A robot's wrist motor drives a toothed belt and must shift to tighten it. The motor sits on one side of a cast aluminium wall, and this part holds its screws on the belt's side. Datum: motor axis at mid-travel.

- Wall: 29 mm thick, with four 12 mm holes for M8 screws on a 145 mm circle, at 45° to the belt.
- Motor and part shift together, 2 mm each way along the belt.
- A round cam on the wall, 6 mm thick, pushes the part away from the driven pulley. Its edge can be set from 55 to 63 mm from the axis.
- Room: 64 mm to either side, 68 mm behind, with 12 mm corner radii and a 4 mm fillet where its sides meet the wall.
- A pulley 82.4 mm across turns 14 mm above the wall.
- Belt pull: 760 N at peak.
- 300 a year.

Four loose nuts would turn and would give the cam nothing to push. One plate with four threads solves both, and it covers the oversized holes in the soft wall, but for a sliver of 0.3 mm at two of them when it stands at either end of its travel.

It is laser-cut from 8 mm S235 and tapped M8, so each thread is one diameter long, then zinc-plated. At 118 mm square its front edge lies 59 mm from the axis, the middle of the cam's range. It leaves 5 mm at the sides and, when pushed right back, 7 behind. The fillet takes 4 of each, which leaves 1 and 3. That is enough behind, but not at the sides: while the screws are loose, the 12 mm holes also let motor and plate sag 2 mm sideways, and the plate's edge then climbs 0.1 mm up the fillet instead of lying flat. Its two side edges must get a 2 mm chamfer towards the wall, which isn't drawn yet; the flat face then ends at most 59 mm from the middle, 1 short of the fillet. The corners are rounded to 8 mm.

The 90 mm opening lets the plate pass over the pulley, so it can be changed with the pulley in place. With 8 mm of thickness it stays 6 below the pulley. The thread centres lie 7.7 mm from the edges. When tight, the screws clamp motor, wall and plate together, and friction carries the belt's pull.

The part in CadQuery (millimetres):

```python
"""Nut plate."""

import cadquery as cq

ARM_MOTOR = dict(pcd=145, screw=8)
NUT_PLATE = (118, 8)

blank = (
    cq.Workplane("XY")
    .rect(NUT_PLATE[0], NUT_PLATE[0])
    .extrude(NUT_PLATE[1])
    .edges("|Z")
    .fillet(8)
    .faces(">Z")
    .workplane(origin=(0, 0, NUT_PLATE[1]))
    .hole(90)
)

# motor screws
result = (
    blank.faces(">Z")
    .workplane(origin=(0, 0, NUT_PLATE[1]))
    .polarArray(ARM_MOTOR["pcd"] / 2, 45, 360, 4)
    .hole(ARM_MOTOR["screw"])
)
```
